Design the shelf that carries a robot's computer and door lock between four posts (1,000 a year, dry, indoors). In mm from the robot's axis and the shelf's top, the posts' inner faces are at x = ±122, with M5 bolts at y = -85 and 30, 14 down. On top go a control board with M3 at (±73.5, ±33.5) and (0, ±33.5), a lock at (±18, -86) and (±18, -60), an inertial unit at (39, -64) and (85, -64), a switch at (-104, -80) and (-104, -68), all M3, and a 1.1 kg computer with M4 threads underneath, 100 apart each way round (0, 101). A relay hangs below on M3 at (±57, 0), and cable grommets for 28 mm holes sit at (±97, 6). A forced door pushes the lock's bolt down with 200 N at y = -109; the door's carrier passes at y = -108, its carriages outside x = ±118.

The units are light, but the forced door is not, so the shelf gets its stiffness from bends. I use 2 mm 5052 aluminium, which bends without cracking at a 2 mm inside radius.

Side flanges, 24 mm deep, lie against the posts and take the M5 bolts through pressed-in nuts. A third flange, the front lip, stands under the lock's bolt. If it alone spans the 244 mm between the posts, 200 N give 200 x 244 / 4 = 12,200 N mm, and 12,200 / (2 x 24² / 6) = 64 MPa. The lip's face is at y = -102, 6 mm short of the door's carrier, and it ends at x = ±110 to clear the carriages.

The sheet is too thin for good threads, so holes of 4.2 mm take pressed-in M3 nuts and standoffs. The computer is screwed from below through 4.5 mm holes. The shelf runs back to y = 160.

The part in build123d (millimetres):

```python
"""Electronics shelf."""

from build123d import *

SIDES = (1, -1)
CLEARANCE = {3: 3.4, 4: 4.5, 5: 5.5, 6: 6.6}
CONTROL_BOARD_AT = (0, 0)
CONTROL_BOARD = (156, 76)
BOARD_MARGIN = 4.5
GROMMET_HOLE = 28
TRUNK_X = 97
TRUNK_Y = 6
SHEET_T, POST, POST_X, POST_YS = 2, 20, 132, (-85, 30)
SHELF_Y1 = 160
SHELF_FLANGE = 24
SHELF_SCREW_DROP = 14
UPSTAND_HALF = 110
POST_FACE_Y = POST_YS[0] - POST / 2
SHELF_HALF = POST_X - POST / 2
CLINCH = {3: (4.2, 6.3, 1.5), 4: (5.4, 7.9, 2), 5: (6.4, 8.7, 2)}  # hole, body, height
COMPUTER_AT = (0, 101)
VESA = 100
IMU_AT = (62, -64)
IMU_PITCH = 46
RELAY_AT = (0, 0)
RELAY_PITCH = 114
LATCH_Y = -73
LATCH_PITCH = (36, 26)
SWITCH_X = -104
SWITCH_SCREW_YS = (-80, -68)


def grid(pitch_x, pitch_y, x=0, y=0):
    """The four corners of a screw pattern."""
    return [(x + i * pitch_x / 2, y + j * pitch_y / 2) for i in SIDES for j in SIDES]


def both_sides(half):
    """A symmetric outline from its right half."""
    return [*half, *[(-x, y) for x, y in reversed(half) if x]]


def facing(y):
    """An upright plane at y, drawn in x and z; it extrudes toward the door."""
    return Plane.XZ.offset(-y)


def circles(plane, diameter, centres=((0, 0),)):
    with BuildSketch(plane) as sketch:
        with Locations(*centres):
            Circle(diameter / 2)
    return sketch.sketch


def pair(pitch, x=0, y=0):
    """Two screws, one behind the other."""
    return [(x, y + s * pitch / 2) for s in SIDES]


def across(pitch, x=0, y=0):
    """Two screws, side by side."""
    return [(x + s * pitch / 2, y) for s in SIDES]


def board_holes(size, x=0, y=0):
    return grid(size[0] - 2 * BOARD_MARGIN, size[1] - 2 * BOARD_MARGIN, x, y) + pair(size[1] - 2 * BOARD_MARGIN, x, y)


SWITCH_SCREWS = [(SWITCH_X, y) for y in SWITCH_SCREW_YS]
SHELF_GROMMETS = across(2 * TRUNK_X, 0, TRUNK_Y)
SHELF_UNIT_SCREWS = grid(*LATCH_PITCH, 0, LATCH_Y) + across(IMU_PITCH, *IMU_AT) + SWITCH_SCREWS
RELAY_SCREWS = across(RELAY_PITCH, *RELAY_AT)


def bent(plane, middle, thickness, radius):
    """The section of a bent sheet from the corners of its middle line."""
    points = [Vector(p) for p in middle]
    ways = [(b - a).normalized() for a, b in zip(points, points[1:])]
    normals = [Vector(-w.Y, w.X) for w in (ways[0], *ways, ways[-1])]
    mitres = [(a + b) * (thickness / 2 / (1 + a.dot(b))) for a, b in zip(normals, normals[1:])]
    with BuildSketch(plane) as sketch:
        Polygon(*[p - m for p, m in zip(points, mitres)], *[p + m for p, m in zip(points, mitres)][::-1], align=None)
        for point, mitre, before, after in zip(points[1:], mitres[1:], ways, ways[1:]):
            inward = mitre if before.cross(after).Z > 0 else -mitre
            fillet(sketch.vertices().sort_by_distance(point - inward)[0], radius + thickness)
            fillet(sketch.vertices().sort_by_distance(point + inward)[0], radius)
    return sketch.sketch


def shelf_channel(back_y):
    """A shelf between the posts, its top at z = 0 and its side flanges turned down."""
    x = SHELF_HALF - SHEET_T / 2
    with BuildPart() as part:
        extrude(bent(facing(back_y), both_sides([(x, -SHELF_FLANGE), (x, -SHEET_T / 2)]), SHEET_T, SHEET_T), back_y - POST_FACE_Y)
        extrude(circles(Plane.YZ, CLINCH[5][0], [(y, -SHELF_SCREW_DROP) for y in POST_YS]), SHELF_HALF, both=True, mode=Mode.SUBTRACT)
    return part.part


with BuildPart() as part:
    add(shelf_channel(SHELF_Y1))
    lip_y = POST_FACE_Y - 3 * SHEET_T  # the lip carries the latch when the door is forced
    extrude(bent(Plane.YZ, [(POST_FACE_Y, -SHEET_T / 2), (lip_y, -SHEET_T / 2), (lip_y, -SHELF_FLANGE)], SHEET_T, SHEET_T), UPSTAND_HALF, both=True)
    for diameter, centres in ((CLINCH[3][0], SHELF_UNIT_SCREWS + RELAY_SCREWS + board_holes(CONTROL_BOARD, *CONTROL_BOARD_AT)),
                              (CLEARANCE[4], grid(VESA, VESA, *COMPUTER_AT)), (GROMMET_HOLE, SHELF_GROMMETS)):
        extrude(circles(Plane.XY, diameter, centres), -SHEET_T, mode=Mode.SUBTRACT)

result = part.part
```
